Between a drone's pod and its open outrunner motor, this part holds the stator and the rotor's bearings. Heights are from the pod's seat, 61 mm across, which has a 32 mm bore 2.5 mm deep and four M4 screws from below on a 40 mm circle. The stator stack has a 66.1 mm bore with an inward key 3.2 × 1 mm, and lies from 10.2 to 20.6 mm. Its coils hang 3 mm lower, over radii of 37 to 44 mm. Three layers of 1.6 mm sleeved wire run round below, and three ends go down 22.6 mm off the axis, through a rubber grommet made for an 18 × 5.2 mm slot in a 2.5 mm floor. Two 15 × 28 × 7 mm bearings carry the shaft; the rotor's hub starts at 21.4 mm and its 98.6 mm ring at 7.3 mm. Loads are 100 N of lift, 7 N m of bending and 2.9 N m of torque. Cooling air must pass and rain must drain. Yearly need: 1,200.

Bearing spacing comes first. A 6 mm step between the two seats puts the bearings' centres 13 mm apart, so 7 N m loads each with 540 N. The step also takes the lift. The seats are 27.985 mm, a light press.

The blank is turned from 7075, whose yield is well above that of 6061, because the walls are thin: 2 mm round the bearings and 1.4 mm in the ring that centres the stack. Milling then opens four pockets and leaves 2 mm ribs, bosses for the M4 threads and for four M2.5 stator clamps, and a keyway.

Outside the ring a conical skirt, 1 mm thick, runs out to the 98.6 mm rim on ten webs. Between each two webs, four curved slots of 1.2 mm let air up to the coils. A channel 5 mm wide takes the three layers of wire, and a slot in the floor takes their ends. Four 3.3 mm holes drain the floor.

CAD program (build123d, mm):

```python
"""Carrier. z runs up the rotor's axis, and z = 0 lies 36 mm below the pod's seat."""

import math
from build123d import *

MOTOR_D = 98.6
SEAT = 36
CORNER = 2.5  # inside corners of pockets
LEAD_IN = 0.3
PHASE_Y = -22.6
SOLE_R, RIM_LOW, RIM_HIGH, RIM_WALL = 26, 40, 42.5, 1.3
SKIRT_T, WEB_W = 1, 2.4  # a web runs out to the rim between each two groups of vents
VENT_GROUPS, VENT_RADII, VENT_W, VENT_ARC = 10, (38, 40.5, 43, 45.5), 1.2, 30
PILOT_D, PILOT_H, PILOT_PLAY = 32, 1.5, 0.1
FOOT_R = 20
FOOT_BOSS_D = 8.4
FOOT_THREAD = 8.5
FOOT_RELIEF_D = 5
CARRIER_FLOOR, RING_WALL, RING_LEDGE, RIB_W = 38.5, 1.4, 0.8, 2
RIB_ANGLES = (45, 135, 225, 315)
LEAD_SLOT = (18, 5.2)
CHANNEL_W, CHANNEL_FLOOR, NOTCH_W, NOTCH_FLOOR = 5, 39.9, 28, 42.8  # the winding's links lie in a channel under the stator, and its ends pass a notch in the ring
DRAIN_R, DRAIN_D, DRAIN_ANGLES = 29.8, 3.3, (30, 120, 210, 300)
KEY_W = 3.2
KEY_PLAY = 0.1
CLAMP_R = 30.2
CLAMP_BOSS_D = 6
CLAMP_THREAD = 7
CLAMP_DRILLED = 8.5
STACK_Z = 46.2
SHEET_T = 0.25
SHEETS = 40
BOND = 0.01
STACK_H = SHEETS * (SHEET_T + BOND)
STACK_TOP = STACK_Z + STACK_H
RING_R = 33
BEARING_D = 28
BEARING_W = 7
BEARING_LOW, STEP_H, STEP_D = 36.5, 6, 25.5
BEARING_HIGH = BEARING_LOW + BEARING_W + STEP_H
BEARING_SEAT_D = BEARING_D - 0.015  # N6, with retaining compound
UP = (Align.CENTER, Align.CENTER, Align.MIN)


def polar(r, angle):
    return r * math.cos(math.radians(angle)), r * math.sin(math.radians(angle))


def outline(*points):
    """A half section in the XZ plane, from its corners."""
    with BuildSketch(Plane.XZ, mode=Mode.PRIVATE) as half:
        with BuildLine():
            Polyline(*points, close=True)
        make_face()
    return half.sketch


def turned(*points):
    with BuildPart(mode=Mode.PRIVATE) as part:
        revolve(outline(*points), Axis.Z)
    return part.part


def milled(face):
    """A pocket's outline as the cutter leaves it, with round corners."""
    return Face(face.outer_wire().offset_2d(-CORNER).offset_2d(CORNER))


def skirt_z(r):
    """Height of the carrier's conical underside."""
    return SEAT + (r - SOLE_R) * (RIM_LOW - SEAT) / (MOTOR_D / 2 - SOLE_R)


def tapped(d, pitch, thread, drilled, point=140):
    """A blind tapped hole that goes down from its origin."""
    core = (d - pitch) / 2
    return turned((0, 0), (0, -drilled - core / math.tan(math.radians(point / 2))), (core, -drilled), (core, -thread), (d / 2, -thread), (d / 2, 0))


def carrier_blank():
    """The carrier as it leaves the lathe."""
    rim, bore, pilot = MOTOR_D / 2, BEARING_SEAT_D / 2, PILOT_D / 2 - PILOT_PLAY / 2
    low, step = SEAT - PILOT_H, BEARING_LOW + BEARING_W
    return turned((bore + LEAD_IN, low), (pilot - LEAD_IN, low), (pilot, low + LEAD_IN), (pilot, SEAT), (SOLE_R, SEAT), (rim, RIM_LOW),
                  (rim, RIM_HIGH - LEAD_IN), (rim - LEAD_IN, RIM_HIGH), (RING_R + RING_LEDGE, RIM_HIGH), (RING_R + RING_LEDGE, STACK_Z), (RING_R, STACK_Z),
                  (RING_R, STACK_TOP - LEAD_IN), (RING_R - LEAD_IN, STACK_TOP), (bore + LEAD_IN, STACK_TOP), (bore, STACK_TOP - LEAD_IN), (bore, BEARING_HIGH),
                  (STEP_D / 2, BEARING_HIGH), (STEP_D / 2, step), (bore, step), (bore, low + LEAD_IN))


def carrier_trough():
    """One of the hollows under the coils, between two webs; it leaves a thin skirt for the vents."""
    inner, outer, span = RING_R + RING_LEDGE, MOTOR_D / 2 - RIM_WALL, 360 / VENT_GROUPS
    with BuildPart(mode=Mode.PRIVATE) as trough:
        revolve(outline((inner, skirt_z(inner) + SKIRT_T), (outer, skirt_z(outer) + SKIRT_T), (outer, STACK_Z), (inner, STACK_Z)), Axis.Z, span)
        for angle in (0, span):
            Box(MOTOR_D, WEB_W, STACK_TOP, rotation=(0, 0, angle), align=UP, mode=Mode.SUBTRACT)
        fillet(trough.edges().filter_by(lambda edge: edge.center().Z < STACK_Z - 1), CORNER)
    return trough.part


def carrier_pocket():
    """One of the four pockets between the ribs."""
    with BuildSketch(mode=Mode.PRIVATE) as plan:
        Circle(RING_R - RING_WALL)
        Circle(PILOT_D / 2, mode=Mode.SUBTRACT)
        for angle in RIB_ANGLES:
            Rectangle(RING_R, RIB_W, rotation=angle, align=(Align.MIN, Align.CENTER), mode=Mode.SUBTRACT)
            with Locations(polar(FOOT_R, angle)):
                Circle(FOOT_BOSS_D / 2, mode=Mode.SUBTRACT)
            with Locations(polar(CLAMP_R, angle)):
                Circle(CLAMP_BOSS_D / 2, mode=Mode.SUBTRACT)
    return milled(plan.faces().sort_by(Axis.Y)[-1])


with BuildPart() as carrier:
    add(carrier_blank())
    with PolarLocations(0, VENT_GROUPS):
        add(carrier_trough(), mode=Mode.SUBTRACT)
    with BuildSketch(Plane.XY.offset(CARRIER_FLOOR)):
        with PolarLocations(0, len(RIB_ANGLES)):
            add(carrier_pocket())
    extrude(amount=STACK_TOP, mode=Mode.SUBTRACT)
    with BuildSketch(Plane.XY.offset(SEAT)):
        for k in range(VENT_GROUPS):
            for r in VENT_RADII:
                with BuildLine(mode=Mode.PRIVATE):
                    way = CenterArc((0, 0), r, (k + 0.5) * 360 / VENT_GROUPS - VENT_ARC / 2, VENT_ARC)
                SlotArc(way, VENT_W)
        with Locations((0, PHASE_Y)):
            SlotOverall(*LEAD_SLOT)
        with Locations(*[polar(DRAIN_R, a) for a in DRAIN_ANGLES]):
            Circle(DRAIN_D / 2)
    extrude(amount=RIM_HIGH - SEAT, mode=Mode.SUBTRACT)
    with BuildSketch(Plane.XY.offset(CHANNEL_FLOOR)):
        Circle(RING_R + RING_LEDGE + CHANNEL_W)
        Circle(RING_R + RING_LEDGE, mode=Mode.SUBTRACT)
    extrude(amount=STACK_H, mode=Mode.SUBTRACT)
    with Locations((0, PHASE_Y, NOTCH_FLOOR)):
        Box(NOTCH_W, RING_R, STACK_TOP, align=(Align.CENTER, Align.MAX, Align.MIN), mode=Mode.SUBTRACT)
    with Locations((-RING_R, 0, STACK_Z)):
        Box(4 * RING_WALL, KEY_W + KEY_PLAY, STACK_H, align=UP, mode=Mode.SUBTRACT)
    with Locations(*[(*polar(FOOT_R, a), SEAT) for a in RIB_ANGLES]):
        Cylinder(4 / 2, FOOT_THREAD, align=UP, mode=Mode.SUBTRACT)  # M4
        with Locations((0, 0, FOOT_THREAD)):
            Cylinder(FOOT_RELIEF_D / 2, STACK_TOP, align=UP, mode=Mode.SUBTRACT)
    with Locations(*[(*polar(CLAMP_R, a), STACK_TOP) for a in RIB_ANGLES]):
        add(tapped(2.5, 0.45, CLAMP_THREAD, CLAMP_DRILLED), mode=Mode.SUBTRACT)

result = carrier.part
```
